A 3 mm shaft turns at 3,000 rpm in a 13 mm bore. Between its ball bearing and the lip seal below there is a 3 mm high space for a ring that backs the seal, supports the bearing's outer ring and leads any leak away.

Depths count down from the bearing's underside. The bore's floor is at 3 mm, level with the top of the seal, which is 8 mm in diameter. A shim and a circlip turn with the shaft just below the bearing, 6.6 mm across and down to 0.9 mm. A weep hole, 2 mm in diameter, leaves the bore's wall at 1.2 mm. The ring may settle at any angle to it.

Adhesive at 1.2 MPa pushes the seal up with 52 N. The shaft's thrust presses down through the outer ring with 114 N. A gland with an M15 x 1 thread, screwed in above the bearing, also clamps the outer ring down on this ring. 600 a year.

The seal needs a flat back with a small gap at the shaft, or pressure would squeeze the PTFE through. The bore is 3.2 mm, 0.1 mm a side. I turn the ring from phosphor bronze, which does little harm to the shaft if they touch.

A recess in the top, 10.5 mm wide and 1.3 mm deep, leaves 0.4 mm under the turning circlip. The rim left round it supports the outer ring on about 25 mm², so 114 N gives 4.5 MPa. The gland's clamping comes on top and is the greater load: tightened to 3 N m, it presses with about 1,000 N, which makes 44 MPa in all. Drawn phosphor bronze yields at over 200 MPa.

A leak along the shaft collects in the recess. A 2 mm slot across the top lets it out. The upper 1.5 mm of the outside is stepped down from 12.9 to 12.1 mm, which makes a channel all round that opens on the weep hole. The ring can therefore go in at any angle. The slot is the only milled feature.

The part in CadQuery (millimetres):

```python
"""Backup ring. Stands behind the lip seal and under the bearing; slot and step lead a leak to the weep hole, however it is turned.
z counts up from the ring's underside; the bearing's underside is at z = 3."""

import cadquery as cq

SHAFT_D = 3
BEARING_D = 13
CLIP_ROOM = 10.5
BACKUP_L = 3
WEEP_D = 2

BACKUP_D, BACKUP_BORE, BACKUP_RECESS = BEARING_D - 0.1, SHAFT_D + 0.2, 1.3
BACKUP_RIM, BACKUP_STEP_Z = BACKUP_D - 0.8, 1.5

result = (
    cq.Workplane("XY")
    .circle(BACKUP_D / 2)
    .extrude(BACKUP_STEP_Z)
    .faces(">Z")
    .workplane(origin=(0, 0, 0))
    .circle(BACKUP_RIM / 2)
    .extrude(BACKUP_L - BACKUP_STEP_Z)
    .faces(">Z")
    .workplane(origin=(0, 0, 0))
    .cboreHole(BACKUP_BORE, CLIP_ROOM, BACKUP_RECESS)
    .faces(">Z")
    .workplane(origin=(0, 0, 0))
    .rect(WEEP_D, BEARING_D)
    .cutBlind(-BACKUP_RECESS)
)
```
